- Carries the free side of a tilting drone camera, lets its leads out along the tilt axis, and stops the tilt when power is off.
- Datum: distances along the tilt axis from the camera's middle; angles at level camera.
- Fork: a drum 14 mm across, bore 12.12 mm, end face at 16. An ear takes a 1.4 mm screw 8.7 mm aft of the axis. A 2.6 mm notch points aft and 35° up.
- Ball bearing 7 x 11 x 3, from 8.9 to 11.9; its outer ring sits in the camera.
- Inside the bearing, from 8.6 to 7.5, the camera's rear half closes to 5.2 mm diameter; its front half stays open to 9.4.
- Tilt 20° up to 90° down; stop about 5° beyond each.
- Two lead bundles, 1.4 and 0.9 mm, with plugs already on.
- Apart from the screw's head, nothing may stand past 17.
- 50,000 a year.

Leads on the axis only twist when the camera tilts, so the bearing's support is a hollow spigot. With plugs on, they can't be threaded through a closed one. A slit 2.6 mm wide runs along it, in line with the fork's notch, and the leads are laid in from the side.

The spigot is 7.04 mm across for a light press in the bearing, with a bore of about 5 mm. That leaves 1 mm of wall; PA6 with 30 % glass keeps it stiff despite the slit. An 8 mm collar sets the bearing's place.

Past the bearing a finger 60° wide goes on for 1.2 mm. It points forward and 35° down, the middle of the travel. The camera's open half gives it 180 - 60 = 120°, which is the 110° of tilt and 5° at each end.

A 1 mm flange with a 12 mm rim centres the cap in the drum, and an ear takes its screw.

The model, in CadQuery:

```python
"""Pivot cap. z runs inward along the tilt axis from the outer face, which lies 17 mm from the camera's middle; x points aft and y up."""

import math
import cadquery as cq

LONG_DRAFT = 0.6
SMALL_SCREW = (1.1, 1.7, 3.1, 3.2)
DRUM_D = 14
DRUM_OUT = 17
CAP_T = 1
CAP_EAR, LEAD_NOTCH = (8.7, 3.4), 2.6  # the ear's radius and width
PITCH_FOOT = 14.7
PIVOT_BEARING, PIVOT_X, PIVOT_BORE = (7, 11, 3), -11.9, 5.2  # MR117, whose bore passes the camera leads' plugs
PITCH_RANGE, STOP_MARGIN = (-20, 90), 5
PITCH_MIDDLE = sum(PITCH_RANGE) / 2
CAP_DEPTH = DRUM_OUT - PITCH_FOOT
RIM_R = 0.8


def polar(r, angle):
    return r * math.cos(math.radians(angle)), r * math.sin(math.radians(angle))


def fan(start, end, reach=12):
    """The outline of a sector between two angles."""
    return [(0, 0), *(polar(reach, start + (end - start) * k / 3) for k in range(4))]


def cap_ear():
    reach, width = CAP_EAR
    root = DRUM_D / 2 - 0.8
    return (
        cq.Workplane("XY", origin=(root, 0, 0))
        .box(reach + width / 2 - root, width, CAP_T, centered=(False, True, False))
        .edges("|Z and >X")
        .fillet(1.6)
    )


def drum_cap(inside):
    """A cap centres in its drum, and is screwed on by an ear."""
    rim = [
        (DRUM_D / 2, CAP_T),
        (DRUM_D / 2 - 1, CAP_T),
        (DRUM_D / 2 - 1, CAP_DEPTH - 0.3),
        (DRUM_D / 2 - 1.3, CAP_DEPTH),
    ]
    body = (
        cq.Workplane("XZ")
        .moveTo(0, 0)
        .lineTo(DRUM_D / 2 - RIM_R, 0)
        .tangentArcPoint((DRUM_D / 2, RIM_R), relative=False)
        .polyline(rim + inside, includeCurrent=True)
        .close()
        .revolve(360, (0, 0, 0), (0, 1, 0))
    )
    screw_hole = cq.Workplane("XY").center(CAP_EAR[0], 0).circle(SMALL_SCREW[1] / 2).extrude(CAP_T)
    return body.union(cap_ear()).cut(screw_hole)


# the hollow spigot is slit, so the camera's leads are laid in from the side; its finger stops the pitch on the camera's back
bore, _, width = PIVOT_BEARING
shoulder, r = DRUM_OUT + PIVOT_X, bore / 2 + 0.02
end, finger = shoulder + width, 90 - (PITCH_RANGE[1] - PITCH_RANGE[0]) / 2 - STOP_MARGIN
top = end + 1.2

stop = (
    cq.Workplane("XY", origin=(0, 0, end))
    .circle((bore - 0.16) / 2)
    .extrude(top - end)
    .intersect(
        cq.Workplane("XY", origin=(0, 0, end))
        .polyline(fan(PITCH_MIDDLE + 180 - finger, PITCH_MIDDLE + 180 + finger))
        .close()
        .extrude(top - end)
    )
)

lead_bore = (
    cq.Workplane("XY", origin=(0, 0, CAP_T))
    .circle((PIVOT_BORE - 0.2) / 2)
    .extrude(top - CAP_T, taper=-LONG_DRAFT)
)

flare = (top - CAP_T) * math.tan(math.radians(LONG_DRAFT))
lead_slit = (
    cq.Workplane("YZ")
    .polyline([
        (-LEAD_NOTCH / 2, CAP_T),
        (LEAD_NOTCH / 2, CAP_T),
        (LEAD_NOTCH / 2 + flare, top),
        (-LEAD_NOTCH / 2 - flare, top),
    ])
    .close()
    .extrude(DRUM_D)
    .rotate((0, 0, 0), (0, 0, 1), PITCH_MIDDLE)
)

result = (
    drum_cap([(5, CAP_DEPTH), (5, CAP_T), (4, CAP_T), (3.95, shoulder), (r, shoulder), (r, end - 0.2), (r - 0.1, end), (0, end)])
    .union(stop)
    .cut(lead_bore)
    .cut(lead_slit)
)
```
